We need the large gear of the first stage that swings a palletizing robot about its upright axis. It sits on a hollow shaft of 120.03 mm. Measure heights from that shaft's shoulder: the seat runs from 0 to 36, and the housing's roof is at 33. A key 8 wide and 25 long lies in the shaft, centred at 15, and stands 3 proud.

The pinion has 18 teeth of module 3, 20°, each 0.06 thin, between −1 and 31. Its axis is 150 mm away. It brings 80 N m at peak, and the wheel turns at up to 820 rpm, both ways, in oil.

Play shows at the end of a long arm, so keep it under 0.15 mm at the pitch circle. Our shop can't grind teeth. 1,000 a year.

The centre distance fixes the teeth: 2 x 150 / 3 − 18 = 82. I make them 30 wide, which leaves 3 mm under the roof and keeps them inside the pinion's length. Each is 0.06 thin, so the pair has 0.12 mm of play.

The tooth force is 80 / 0.027 = 2,960 N. Spread over 30 mm at module 3, with a form factor of 0.43, it bends the root at about 76 MPa. The flanks matter more, and they want a hard skin. Case-hardening would warp a ring this size, and we couldn't grind it true again. So I start from quenched and tempered 42CrMo4, grind the bore, finish-hob the teeth true to it, and nitride last, 0.3 deep, which hardly changes the size.

The gear is a plain ring without a web. Its 120 bore is 0.03 under the shaft, so it goes on warm and shrinks tight. The keyway runs right through and clears the key's top by 0.3.

The model, in FreeCAD:

```python
"""A1 wheel. The shaft's shoulder, height 0 in the brief, lies at z = 414 here, and z points up."""

import math
import FreeCAD as App
import Part
from FreeCAD import Vector

# DIN 6885 A
KEY_WIDTH = 8
KEY_HEIGHT = 7
KEY_SUNK = 4

MODULE = 3
WHEEL = 82
LEVEL = 414
WIDTH = 30
BACKLASH = 0.06  # each gear's teeth are thinner by this, so the pair's play is 0.12 at the pitch circle
HUB = 120
EDGE = 0.5

Z = Vector(0, 0, 1)


def polar(radius, degrees):
    return radius * math.cos(math.radians(degrees)), radius * math.sin(math.radians(degrees))


def lathe(outside, inside, start, end, edge):
    """Revolves a ring with all its corners chamfered."""
    r, bore = outside / 2, inside / 2
    points = [
        (bore + edge, start), (r - edge, start),
        (r, start + edge), (r, end - edge),
        (r - edge, end), (bore + edge, end),
        (bore, end - edge), (bore, start + edge),
    ]
    profile = Part.makePolygon([Vector(x, 0, z) for x, z in points + points[:1]])
    return Part.Face(profile).revolve(Vector(0, 0, 0), Z, 360)


def keyway_top(d):
    return d / 2 + KEY_HEIGHT - KEY_SUNK + 0.3


def involute(base, r):
    a = math.acos(base / r)
    return math.tan(a) - a


def tooth_outline(module, teeth, backlash, steps=3, tip=1.1):
    """Involute teeth, as (height over the pitch circle, degrees)."""
    pitch, root = module * teeth / 2, -1.25 * module
    base, thick = pitch * math.cos(math.radians(20)), module * math.pi / 2 - backlash

    def half(h):
        return math.degrees(thick / 2 / pitch + involute(base, pitch) - involute(base, pitch + h))

    heights = [root + (tip * module - root) * k / steps for k in range(steps + 1)]
    flank = [(h, -half(h)) for h in heights] + [(h, half(h)) for h in heights[::-1]]
    return [(h, a + 360 * k / teeth) for k in range(teeth) for h, a in flank]


def spur(module, teeth, z0, z1, backlash):
    points = [Vector(*polar(module * teeth / 2 + h, a), z0) for h, a in tooth_outline(module, teeth, backlash)]
    return Part.Face(Part.makePolygon(points + points[:1])).extrude(Vector(0, 0, z1 - z0))


wheel = lathe(MODULE * (WHEEL + 2), HUB, LEVEL, LEVEL + WIDTH, EDGE)
# The seam goes into a tooth gap, which also lies within the keyway's width
wheel = wheel.rotated(Vector(0, 0, 0), Z, 180 / WHEEL)
wheel = wheel.common(spur(MODULE, WHEEL, LEVEL - 1, LEVEL + WIDTH + 1, BACKLASH))
wheel = wheel.cut(Part.makeBox(keyway_top(HUB), KEY_WIDTH, WIDTH, Vector(0, -KEY_WIDTH / 2, LEVEL)))

result = wheel
Part.show(result)
```
